A trolley battery needs an insulating piece, 60 a year, that holds sixteen cells down, lets them vent and carries a management board and a fuse holder above their terminals. From the pack's middle, the cells stand in two rows at ±52.5 mm, eight to a row at 35.5 mm pitch, each with a 20 × 12 mm burst vent in its middle and terminals 34.75 mm either side; 16 mm wide links join the terminals in series, and their screw heads reach 7.8 mm above the cells. M5 tie rods stand at ±48.75 mm on the centre line, M4 screws hold the board at 35.5 and 69.5 mm across by −31 and 81 mm along and the fuse at −68.5 and −36.5 mm by 20 mm, the case is 212.6 × 297.6 mm inside, and jolts lift each row with 150 N.

The piece must insulate, hold threads and stay stiff near a venting cell. Phenolic laminate does all three; a thermoplastic would soften in hot gas.

I make it 10 mm thick, so the screw heads lie 2.2 mm below its top and the board can sit over them. Windows 20 mm wide follow the links, and two shorter ones pass the pack's end lugs.

Over each row, the underside has a channel 22 wide and 5 deep, open at both ends, with a 16 mm hole over every vent. Gas can leave even where the board covers a hole.

The most stressed line runs through the inner windows, where about 67 mm of section remains. It carries 150 N × 35 mm = 5.2 N m, under 5 MPa.

The outline, 206 × 286 mm, drops into the case with room to spare. Channels that go only part way through rule out plain sheet cutting, so it is milled, then drilled and tapped M4.

The model, in CadQuery:

```python
"""Cell cover."""

import cadquery as cq

SIDES = (-1, 1)
CLEAR = {3: 3.4, 4: 4.5, 5: 5.5, 6: 6.6, 8: 9, 10: 11, 12: 13.5}
CELL = (95, 35, 150)
CELL_ROW_X = 52.5
CELLS_A_ROW = 8
DIVIDER_T = 0.5
CELL_PITCH, ROW_GAP = CELL[1] + DIVIDER_T, 2 * CELL_ROW_X - CELL[0]
SPACER_L = 87.5
POST_X = CELL_ROW_X - CELL_PITCH / 2
COVER, COVER_WINDOW, LUG_WINDOW, COVER_R = (206, 286, 10), 20, 12, 6  # holds the cells down
GAS_WAY, GAS_HOLE = (22, 5), 16  # a channel under the cover along each row, and a hole over each cell's vent
TIE_Y = (SPACER_L + ROW_GAP) / 2
BMS_Y = 25
BMS_EARS = (34, 112)
FUSE_Y = 20
FUSE_EARS = 32

TIES = [(0, s * TIE_Y) for s in SIDES]
CELL_Y = [(k - (CELLS_A_ROW - 1) / 2) * CELL_PITCH for k in range(CELLS_A_ROW)]
LINKS = [(s * (CELL_ROW_X + POST_X * (-1) ** k), y + CELL_PITCH / 2) for s in SIDES for k, y in enumerate(CELL_Y[:-1])]
ROW_LINK = (0, CELL_Y[-1])
PACK_ENDS = [(s * (CELL_ROW_X - POST_X), CELL_Y[0]) for s in SIDES]  # plus, minus
BMS_SCREWS = [(CELL_ROW_X + i * BMS_EARS[0] / 2, BMS_Y + j * BMS_EARS[1] / 2) for i in SIDES for j in SIDES]
FUSE_SCREWS = [(-CELL_ROW_X + i * FUSE_EARS / 2, FUSE_Y) for i in SIDES]
COVER_SCREWS = BMS_SCREWS + FUSE_SCREWS
LUG_WINDOWS = [(x, y + LUG_WINDOW / 2) for x, y in PACK_ENDS]

gas_ways = (
    cq.Workplane("XY")
    .rarray(2 * CELL_ROW_X, 1, 2, 1)
    .rect(GAS_WAY[0], COVER[1])
    .extrude(GAS_WAY[1])
)

cover = (
    cq.Workplane("XY")
    .box(*COVER, centered=(True, True, False))
    .edges("|Z")
    .fillet(COVER_R)
    .cut(gas_ways)
    .faces(">Z")
    .workplane(origin=(0, 0, COVER[2]))
    .pushPoints(LINKS)
    .slot2D(CELL_PITCH + COVER_WINDOW, COVER_WINDOW, 90)
    .cutThruAll()
    .pushPoints([ROW_LINK])
    .slot2D(CELL_PITCH + COVER_WINDOW, COVER_WINDOW)
    .cutThruAll()
    .pushPoints(LUG_WINDOWS)
    .slot2D(LUG_WINDOW + COVER_WINDOW, COVER_WINDOW, 90)
    .cutThruAll()
    .rarray(2 * CELL_ROW_X, CELL_PITCH, 2, CELLS_A_ROW)
    .hole(GAS_HOLE)
    .pushPoints(TIES)
    .hole(CLEAR[5])
    .pushPoints(COVER_SCREWS)
    .hole(4)  # M4
)

result = cover
```
